Wrong workpieces are pushed over an edge, and we need somewhere for them to go. They are aluminium blocks, 60 x 60 x 30 mm, 0.25 kg.

Datum: the point on the deck straight below the middle of that edge. The edge is 60 mm up and 64 mm wide, and a block tips forward over it. The plate that forms it has cheeks at both sides which reach 13 mm further forward. The deck has 8 mm T-slots running left to right, 45 and 135 mm in front of the datum, and takes M4 T-nuts.

Room: 53 mm to the left, 49 mm to the right, 250 mm forward. A cable grommet, 32 mm across, takes a corner of that: its middle lies 203 mm forward and 47 mm to the left, and leads run from it back to the left edge of the room. Two blocks must fit before someone clears them by hand from above. The only load is the blocks sliding and stopping. 60 a year, and no mould.

The shape is a slope, a floor, three walls and feet. Bent sheet would need several folds and joints; printed in PA12 powder it is one piece, and 60 a year pay for no tool.

The chute starts 14 mm in front of the edge, just clear of the cheeks, and 8 mm below it, so a tipping block lands on the slope. The slope is 25 degrees. Its tangent, 0.47, lies above the friction I expect of aluminium on nylon, about 0.3. A 40 mm radius leads into a flat floor, 49 mm long, that ends at a wall. Slope and floor together are about 174 mm long, room for two blocks.

Inside it is 64 mm wide, with 3 mm walls that stand 12 mm above the floor, so fingers reach the blocks. The slope is hollow underneath, with a skin about 4 mm thick, which saves powder. Two tabs on the left carry the M4 screws over the slots.

CAD program (CadQuery, mm):

```python
"""Reject chute. It stands on z = 0, and forward is -y; the brief's datum lies at x = 0, y = 345. Wrong blocks slide down it and gather at its front wall."""

import math
import cadquery as cq

CLEARANCE = {3: 3.4, 4: 4.5, 5: 5.5, 6: 6.6, 8: 9, 10: 10.5}
CELL = 45
PLANK_FRONT = -60
SLOT_Y = [PLANK_FRONT + CELL * k for k in range(11)]
BASE = 60
FEED_X = -77
SHIFT_STROKE = 200
SHIFT_GAP = 2
ARM_X = FEED_X + SHIFT_GAP - SHIFT_STROKE
NEST_PLATE_Y = (332, 566)
NEST = BASE + 4
CHUTE_Y, CHUTE_TOP, CHUTE_ANGLE, CHUTE_WALL, CHUTE_RIM = (165, NEST_PLATE_Y[0] - 1), 52, 25, 3, 12
CHUTE_SCREWS = [(ARM_X - 42, y) for y in (SLOT_Y[6], SLOT_Y[8])]


def edge_at(y, z):
    """Selects the edge along x through (y, z)."""
    return cq.selectors.NearestToPointSelector((0, y, z))


(front, rear), wall = CHUTE_Y, CHUTE_WALL
knee = rear - (CHUTE_TOP - wall) / math.tan(math.radians(CHUTE_ANGLE))
screws = [(x - ARM_X, y) for x, y in CHUTE_SCREWS]

body = (
    cq.Workplane("YZ")
    .polyline([(front, 0), (rear, 0), (rear, CHUTE_TOP + CHUTE_RIM), (knee, wall + CHUTE_RIM), (front, wall + CHUTE_RIM)])
    .close()
    .extrude(NEST / 2 + wall, both=True)
    .edges("|X").edges(edge_at(rear, CHUTE_TOP + CHUTE_RIM)).fillet(3)
    .edges("|X").edges(edge_at(knee, wall + CHUTE_RIM)).fillet(30)
    .edges("|X").edges(edge_at(front, wall + CHUTE_RIM)).fillet(1)
)
channel = (
    cq.Workplane("YZ")
    .polyline([(front + wall, wall), (knee, wall), (rear, CHUTE_TOP), (rear, 2 * CHUTE_TOP), (front + wall, 2 * CHUTE_TOP)])
    .close()
    .extrude(NEST / 2, both=True)
    .edges("|X").edges(edge_at(knee, wall)).fillet(40)
)
underside = (
    cq.Workplane("YZ")
    .polyline([(knee + wall, 0), (rear, 0), (rear, CHUTE_TOP - 1.5 * wall)])
    .close()
    .extrude(NEST / 2, both=True)
)
lugs = cq.Workplane("XY").pushPoints(screws).rect(14, 14).extrude(wall).edges("|Z and <X").fillet(5)
holes = cq.Workplane("XY").pushPoints(screws).circle(CLEARANCE[4] / 2).extrude(wall)

result = body.cut(channel).cut(underside).union(lugs).cut(holes)
```
